Bolt-together frames for small machines need a straight bar, 100 mm long, to which brackets can be clamped anywhere along all four sides. Measured from the bar's long axis, the four flat sides lie at 10 mm, 90 degrees apart. Sliding nuts run lengthwise in the middle of each side: they need an opening 6.2 mm wide, then a space 11 mm wide and at least 4 mm deep, and they taper inwards at 45 degrees. An M6 x 1 screw enters either end on the axis, in a thread that the user cuts.

One nut, bearing on 6 mm of length, may be pulled outwards with 500 N. With one end held, 100 N sideways at the other may bend the bar 0.1 mm. It may weigh 55 g, is used indoors and handled often, and 200,000 are needed a year.

All the features run lengthwise, so I extrude the bar in 6063-T6 and saw it from 6 m lengths that are already clear anodised. Straight from the saw, the ends have sharp edges, and their burrs can cut a hand or catch a nut. Both ends are therefore deburred after sawing, slots and bore included, with the edges broken by 0.2 to 0.3 mm, drawn as a 0.25 mm chamfer. 

The lips over the nut are 1.8 mm thick. With 250 N on each, 1.5 mm from the root radius, they see 375 / (6 x 1.8² / 6) = 116 MPa against a yield of about 170. The webs see more, about 180 with a nut flush with an end, so that case needs a pull test.

Diagonal webs of 1.5 mm tie solid corner blocks to a 7.8 mm square core, and their sides give the 45 degree taper. The core leaves 4.3 mm of depth for the nut and 1.4 mm of wall round a 5 mm through bore, the tapping size for M6.

The section has 170.5 mm², so the bar weighs 46 g. With a second moment of area of about 7,130 mm⁴ it bends 0.07 mm. A 0.8 mm chamfer leads screws into each slot.

The model, in CadQuery:

```python
"""Profile."""

import math
import cadquery as cq

SIDE = 20
LENGTH = 100  # sawn from anodised bar, so the ends are bare
END_BREAK = 0.25  # deburr both ends after sawing, slots and bore included: 0.2 to 0.3
CORNER_R = 1.5
CORE = 7.8  # across the slot floors
WEB = 1.5  # the diagonals from the core to the corner blocks
WEB_ANGLE = 45
BORE = 5  # core hole for an ISO metric M6 thread; it opens at the far end too
SLOTS = 4
MOUTH = 6.2
UNDERCUT = 11
LIP = 1.8
LEAD_IN = 0.8  # 45 degree chamfer along each side of the mouth
LIP_R = 0.5
WALL_R = 0.4
FLOOR_R = 1.5
FACE = SIDE / 2
FLOOR = CORE / 2
UNDER_LIP = FACE - LIP
WEB_OFFSET = WEB / 2 / math.sin(math.radians(WEB_ANGLE))
SLOT_SIDE = [
    (FLOOR - WEB_OFFSET, FLOOR, FLOOR_R),
    (UNDERCUT / 2, UNDERCUT / 2 + WEB_OFFSET, WALL_R),
    (UNDERCUT / 2, UNDER_LIP, WALL_R),
    (MOUTH / 2, UNDER_LIP, LIP_R),
    (MOUTH / 2, FACE - LEAD_IN, LIP_R),
    (MOUTH / 2 + LEAD_IN, FACE, LIP_R),
]


def like_corners(body, x, z):
    """The corner at (x, z) and its twins round the section, all equally far from the bore."""
    distance = math.hypot(x, z)
    return body.edges("|Y").filter(
        lambda e: math.isclose(math.hypot(e.Center().x, e.Center().z), distance, abs_tol=1e-6)
    )


slot = (
    cq.Workplane("XZ", origin=(0, LENGTH / 2, 0))
    .polyline([(x, z) for x, z, _ in SLOT_SIDE] + [(-x, z) for x, z, _ in reversed(SLOT_SIDE)])
    .close()
    .extrude(LENGTH)
)

profile = cq.Workplane("XY").box(SIDE, LENGTH, SIDE).edges("|Y").fillet(CORNER_R)
for i in range(SLOTS):
    profile = profile.cut(slot.rotate((0, 0, 0), (0, 1, 0), i * 360 / SLOTS))
for x, z, radius in SLOT_SIDE:
    profile = like_corners(profile, x, z).fillet(radius)

profile = profile.faces("<Y").workplane(origin=(0, 0, 0)).hole(BORE)
result = profile.faces("|Y").edges().chamfer(END_BREAK)
```
